A suction pool cleaner needs a skirt that spreads its suction over the floor, rides over small steps and creeps round freely as the cleaner moves. It turns on a soft foot whose groove has a neck of 100 mm diameter and lies between 9.5 and 13 mm above the floor. The flange below the groove is 114 mm across, and the skirt has to be worked over it by hand. Above the groove the foot is 108 mm across, with a heel that reaches 64 mm from the centre.

Pebbles of 5 mm must get in under the skirt. It may sweep up to 520 mm and must not mark a vinyl liner. It lives in chlorinated water and sun, and 30,000 are needed a year.

Suction holds best over a wide area, so I take a disc of 430 mm with pleat tips that sweep 460. It has to bend over steps, stretch over the foot and spare the liner, which calls for a soft rubbery plastic: TPU of 80 Shore A, injection moulded. It must be a polyether grade with a UV stabiliser, since water slowly breaks down the polyester grades.

The hub is 3 mm thick in the 3.5 mm groove, which leaves 0.5 mm of play. Its bore of 100.8 mm stretches by 13% to pass the flange. From the hub the disc slopes down to a 2.5 mm rim on the floor.

A flat rim would sweep pebbles ahead of it. Ten hollow pleats make tunnels that let them in, with about 6.6 mm of height at the tightest place. Between the pleats lie groups of five hollow ribs, which stiffen the skirt along its radius and leave it free to fold across. Holes of 7, 12 and 14 mm admit water from above. All folds and holes draw straight up and down.

The part in FreeCAD (millimetres):

```python
"""Disc."""

import FreeCAD as App
import Part
from FreeCAD import Vector

DISC_R = 215
DISC_EDGE = 2.5
HUB_BORE_R, HUB_R, HUB_LOW, HUB_TOP = 50.4, 72, 9.7, 12.7
HUB_BEAD = (4, 0.6)  # width of the ring round the hub, and depth of the dish within it
CONE_R, CONE_TOP = 74, 11.8
PLEATS, PLEAT_TIP_R, PLEAT_TIP_Z, PLEAT_HALF, PLEAT_ROOT = 10, 230, 12.2, 19, (108, 9.2)
RIBS, RIB_PITCH, RIB_HALF = 5, 10.7, (4, 2)
RIB_CREST = [(147, 5.6), (160, 10.3), (219, 5.2)]  # radius, height
DISC_HOLES = [(116, 14, 18, 10), (82, 12, 0, 5), (162, 7, 6, 10), (162, 7, 30, 10)]  # radius, diameter, first angle, count
PAD_R = 54


def outline(points):
    """A closed polygon."""
    return Part.makePolygon(points + points[:1])


def both_sides(points):
    return points + [(x, -y) for x, y in points[::-1] if y]


def turn(shape, angle):
    return shape.rotated(Vector(0, 0, 0), Vector(0, 0, 1), angle)


def revolved(points):
    """A solid of revolution about Z; its points are radius and height."""
    face = Part.Face(outline([Vector(r, 0, z) for r, z in points]))
    return face.revolve(Vector(0, 0, 0), Vector(0, 0, 1), 360)


def disc_top(radius):
    return CONE_TOP + (DISC_EDGE - CONE_TOP) * (radius - CONE_R) / (DISC_R - CONE_R)


def pleat(drop):
    """One pleat as a tent along x, lowered by drop."""
    (root, root_z), rings = PLEAT_ROOT, []
    ridge = lambda r: root_z + (PLEAT_TIP_Z - root_z) * (r - root) / (PLEAT_TIP_R - root)
    fall = (ridge(DISC_R) - DISC_EDGE) / PLEAT_HALF
    for r in (root - 18, PLEAT_TIP_R + 15):
        top = ridge(r) - drop
        section = both_sides([(top, 0), (top - 0.2, 1), (-3, (top + 3) / fall)])
        rings.append(outline([Vector(r, -y, z) for z, y in section]))
    return Part.makeLoft(rings, True, True)


def disc_rib(y, drop):
    """One hollow rib along x: its outside, or with a drop the groove under it."""
    foot, crest = (h - 0.75 * drop for h in RIB_HALF)
    rings = []
    for r, top in RIB_CREST:
        x, z = r + drop, top - drop
        rings.append(outline([Vector(x, y + crest, z), Vector(x, y + foot, z - 5.5),
                              Vector(x, y - foot, z - 5.5), Vector(x, y - crest, z)]))
    return Part.makeLoft(rings, True, True)


def disc_folds(drop):
    ribs = [turn(disc_rib((k - (RIBS - 1) / 2) * RIB_PITCH, drop * 0.9), 180 / PLEATS) for k in range(RIBS)]
    return [turn(f, k * 360 / PLEATS) for k in range(PLEATS) for f in (pleat(drop), *ribs)]


def disc_blank():
    """The disc seen from above, with its pleat tips and holes, as a tall prism."""
    height = 2 * HUB_TOP
    tip = Part.Face(outline([Vector(x, y, -1) for x, y in
                             both_sides([(DISC_R - 4, -PLEAT_HALF - 3), (PLEAT_TIP_R, -1)])]))
    tip = tip.extrude(Vector(0, 0, height))
    blank = Part.makeCylinder(DISC_R, height, Vector(0, 0, -1))
    blank = blank.fuse([turn(tip, k * 360 / PLEATS) for k in range(PLEATS)]).removeSplitter()

    holes = [Part.makeCylinder(HUB_BORE_R, height, Vector(0, 0, -1))]
    for radius, diameter, first, count in DISC_HOLES:
        hole = Part.makeCylinder(diameter / 2, height, Vector(radius, 0, -1))
        holes += [turn(hole, first + k * 360 / count) for k in range(count)]
    return blank.cut(holes)


def disc_skin():
    bead_w, bead_h = HUB_BEAD
    skin = revolved([(0, -2), (DISC_R + 3, -2), (DISC_R + 3, disc_top(DISC_R + 3)), (CONE_R, CONE_TOP),
                     (HUB_R, HUB_TOP), (HUB_R - bead_w / 2, HUB_TOP), (HUB_R - bead_w, HUB_TOP - bead_h),
                     (PAD_R + bead_w, HUB_TOP - bead_h), (PAD_R + 1, HUB_TOP), (0, HUB_TOP)])
    return skin.fuse(disc_folds(0)).common(disc_blank())


def disc_room():
    room = revolved([(0, -6), (DISC_R + 40, -6), (DISC_R + 40, 0), (DISC_R, 0), (HUB_R - 6, HUB_LOW), (0, HUB_LOW)])  # underside
    return room.fuse(disc_folds(DISC_EDGE + 0.2))


result = disc_skin().cut(disc_room()).removeSplitter()
Part.show(result)
```
